- Holds a ring magnet inside the foot of a needle guide, to lift steel-capped vials, and leads the needle through it.
- Datum: needle's axis; z up from the foot's top face.
- Foot: 12.1 mm bore down to a thin floor at z −14.5. The foot drops 8 mm away from the holder to release a vial.
- Magnet: 12 outside, 6 bore, 2 thick, bonded, as near the floor as it can be without touching.
- Carrying rod: 3.96 mm, bonded, at x −23, y 11.
- Needle: 0.6 mm, up to 3 mm off its axis.
- Above it an upper guide comes down on a spring, with a cone on its underside: 12 mm at the root, 3 at the tip, 10 long. Its plate must stop at least 3 mm above the holder, before the spring is solid.
- Pull on the magnet: up to 8 N.
- Volume: 800 a year.

The magnet has to sit at the bottom of a deep bore while the rod stands 25 mm aside, so the holder is a 12 mm post under a 2 mm arm. The post runs in the foot's bore with 0.1 mm of play and keeps the arm from tilting. A 5.9 mm spigot centres the magnet 0.1 mm over the floor.

From above, an 8.5 mm bore, 6 deep, takes the upper guide's cone. The cone seats on its rim with the plate 3.9 mm above the arm. Below, a 60 degree funnel, 7.8 wide, catches a needle up to 3.6 mm off and leads it into a 1.2 mm hole.

At the rod's bore 5 mm of the arm's width remain: 8 N x 25.5 mm / 3.3 mm3 = 61 MPa, easy for 6061. It is milled, tumbled and anodised.

The part in build123d (millimetres):

```python
"""Magnet holder. Bonded on the stay rod; its funnel leads the needle through the foot. Over the guide's last 8 mm that rod hangs on its clip, and the foot goes on alone and strips the vial off the magnet.
Origin on the needle's axis, 146 above the foot's top face, which lies at z = -146 here."""

import math
from build123d import *

LEAD_IN = 0.3
STAY_ROD_AT = (-23, 11)
STAY_ROD_THIN = 4
FOOT_BLOCK_Z = (-153, -146)
FOOT_RING = (20, 8)
NEEDLE_HOLE = 1.2
HOLDER_FUNNEL = (7.8, 60)
FOOT_FLOOR = 0.5
RING_MAGNET = (6, 12, 2)
HOLDER_ARM = 2
HOLDER_BORE = (8.5, 6)
PLANES = {"x": Plane.YZ, "y": Plane.XZ, "z": Plane.XY}
RIGHT = Vector(1, 0, 0)
BACK = Vector(0, 1, 0)
UP = Vector(0, 0, 1)
AXES = {"x": RIGHT, "y": BACK, "z": UP}


def level(axis, at):
    return PLANES[axis].offset(-at if axis == "y" else at)


def discs(d, points=((0, 0),)):
    with BuildSketch() as sketch:
        with Locations(*points):
            Circle(d / 2)
    return sketch.sketch


def wrapped(a, ra, b, rb):
    """What a taut band encloses round the circles at a and b."""
    a, b = Vector(*a), Vector(*b)
    along = (b - a).normalized()
    spread = math.degrees(math.acos((ra - rb) / (b - a).length))
    one, other = along.rotate(Axis.Z, spread), along.rotate(Axis.Z, -spread)
    with BuildSketch() as sketch:
        with BuildLine():
            ThreePointArc(a + one * ra, a - along * ra, a + other * ra)
            Line(a + other * ra, b + other * rb)
            ThreePointArc(b + other * rb, b + along * rb, b + one * rb)
            Line(b + one * rb, a + one * ra)
        make_face()
    return sketch.sketch


def pad(shape, axis, span, mode=Mode.ADD):
    extrude([level(axis, min(span)) * face for face in shape.faces()], abs(span[1] - span[0]), dir=AXES[axis], mode=mode)


def cut(shape, axis, span):
    pad(shape, axis, span, Mode.SUBTRACT)


def drill(d, axis, span, points=((0, 0),)):
    cut(discs(d, points), axis, span)


def cone(d, end_d, axis, span, points=((0, 0),), mode=Mode.SUBTRACT):
    way = AXES[axis] * math.copysign(1, span[1] - span[0])
    starts = [level(axis, span[0]).from_local_coords(p) for p in points]
    add([Solid.make_cone(d / 2, end_d / 2, abs(span[1] - span[0]), Plane(start, z_dir=way)) for start in starts], mode=mode)


def ream(d, axis, span, points=((0, 0),)):
    """A fitted bore with a lead-in at its mouth."""
    drill(d, axis, span, points)
    cone(d + 2 * LEAD_IN, d, axis, (span[0], span[0] + math.copysign(LEAD_IN, span[1] - span[0])), points)


HOLDER_TOP, FOOT_BOTTOM = FOOT_BLOCK_Z[1] + HOLDER_ARM, FOOT_BLOCK_Z[0] - FOOT_RING[1]
RING_MAGNET_Z = FOOT_BOTTOM + FOOT_FLOOR + 0.1
FUNNEL_TOP = HOLDER_TOP - HOLDER_BORE[1]
FUNNEL_Z = (FUNNEL_TOP, FUNNEL_TOP - (HOLDER_FUNNEL[0] - NEEDLE_HOLE) / 2 / math.tan(math.radians(HOLDER_FUNNEL[1] / 2)))

(bore, outside, thickness), low = RING_MAGNET, FOOT_BLOCK_Z[1]
with BuildPart() as holder:
    pad(wrapped((0, 0), outside / 2 + 1.5, STAY_ROD_AT, 4.5), "z", (low, HOLDER_TOP))
    pad(discs(outside), "z", (RING_MAGNET_Z + thickness, low))
    pad(discs(bore - 0.1), "z", (RING_MAGNET_Z, RING_MAGNET_Z + thickness))
    drill(HOLDER_BORE[0], "z", (HOLDER_TOP, FUNNEL_TOP))  # stops the upper guide's cone before the spring is solid
    cone(HOLDER_FUNNEL[0], NEEDLE_HOLE, "z", FUNNEL_Z)
    drill(NEEDLE_HOLE, "z", (HOLDER_TOP, RING_MAGNET_Z))
    ream(STAY_ROD_THIN, "z", (HOLDER_TOP, low), [STAY_ROD_AT])

result = holder.part
```
